A board conveyor has a belt on each rail, and the rear rail moves to suit the board. One motor must drive both belts through this shaft. Each machine has three, so we need 120 a year.

Measure from the end of the motor's 8 mm shaft, toward the rear:
- The front pulley, 8 mm bore, joins motor and shaft. It ends at 15 mm, and its set screw meets the shaft at 8 mm. For belt changes, with the motor off, it must slide back 3 mm.
- The rear pulley has a hexagon bore, 10.2 mm across flats. It slides along the shaft and occupies anything from 31 to 245 mm.
- A 608 bearing, 8 mm bore and 7 mm wide, begins at 278 mm. The shaft may end no later than 288 mm.

Peak torque is 0.5 N m at 120 rpm. Dry, clean, indoors.

The sliding pulley needs a drive at every position, so I start from drawn hexagon bar, 10 mm across flats. It needs no keyway, and only the two ends are turned. Stainless 303 cuts freely and stays bright without a coating that the pulley would wear off.

The front journal is 7.98 mm in diameter and runs from 1 to 18 mm. It slips into the pulley, clears the motor shaft by 1 mm, and leaves the 3 mm for sliding the pulley back. The hexagon continues to 278 mm, past the rear pulley's last position, and its end is the shoulder for the bearing. The rear journal is 8.008 mm, a light press in the inner ring, and ends at 286 mm.

Torsion in the front journal is 16 x 500 / (π x 7.98³) = 5 MPa. The shaft twists less than 0.1 degree up to the far pulley, so both belts keep pace.

Under the set screw the front journal has a milled flat, 0.5 mm deep from 5 to 11 mm. On a round journal the screw would raise a burr, and with only 0.02 mm of play the pulley would jam on it instead of sliding back. On the flat the burr stays below the round. The 7.48 mm left there carries the torque at 6 MPa.

The part in CadQuery (millimetres):

```python
"""Drive shaft. z points to the rear, and the motor's shaft ends at z = 14."""

import math
import cadquery as cq

SEAT_FIT = 0.008


def turned(*corners):
    """Revolves a half section of (diameter, z) about z."""
    section = cq.Workplane("XZ").polyline([(d / 2, z) for d, z in corners]).close()
    return section.revolve(360, (0, 0, 0), (0, 1, 0))


JOURNAL = 8
BEARING_WIDTH = 7
SIDE = 10
EDGE_PLAY = 1
FRONT_FACE = -EDGE_PLAY - SIDE
REAR_BEAM_Y = (292, 302)
GEARMOTOR_SHAFT = (8, 25)
HEX_SHAFT = 10
HEX_START = 32
FLAT, FLAT_Z = 0.5, (19, 25)  # depth and ends of the flat under the front pulley's set screw, which stands at z = 22

start, end = FRONT_FACE + GEARMOTOR_SHAFT[1] + 1, REAR_BEAM_Y[0] + BEARING_WIDTH + 1

shaft = (
    cq.Workplane("XY", origin=(0, 0, HEX_START))
    .polygon(6, 2 * HEX_SHAFT / math.sqrt(3))
    .extrude(REAR_BEAM_Y[0] - HEX_START)
)
shaft = shaft.union(
    turned((0, start), (JOURNAL - 1, start), (JOURNAL - 0.02, start + 0.5), (JOURNAL - 0.02, HEX_START), (0, HEX_START))
)
flat = FLAT - (JOURNAL - 0.02) / 2
shaft = shaft.cut(
    cq.Workplane("XY")
    .box(2 * JOURNAL, JOURNAL + flat, FLAT_Z[1] - FLAT_Z[0], centered=(True, False, False))
    .translate((0, -JOURNAL, FLAT_Z[0]))
)
shaft = shaft.union(
    turned((0, REAR_BEAM_Y[0]), (JOURNAL + SEAT_FIT, REAR_BEAM_Y[0]), (JOURNAL + SEAT_FIT, end - 0.5), (JOURNAL - 1, end), (0, end))
)

result = shaft
```
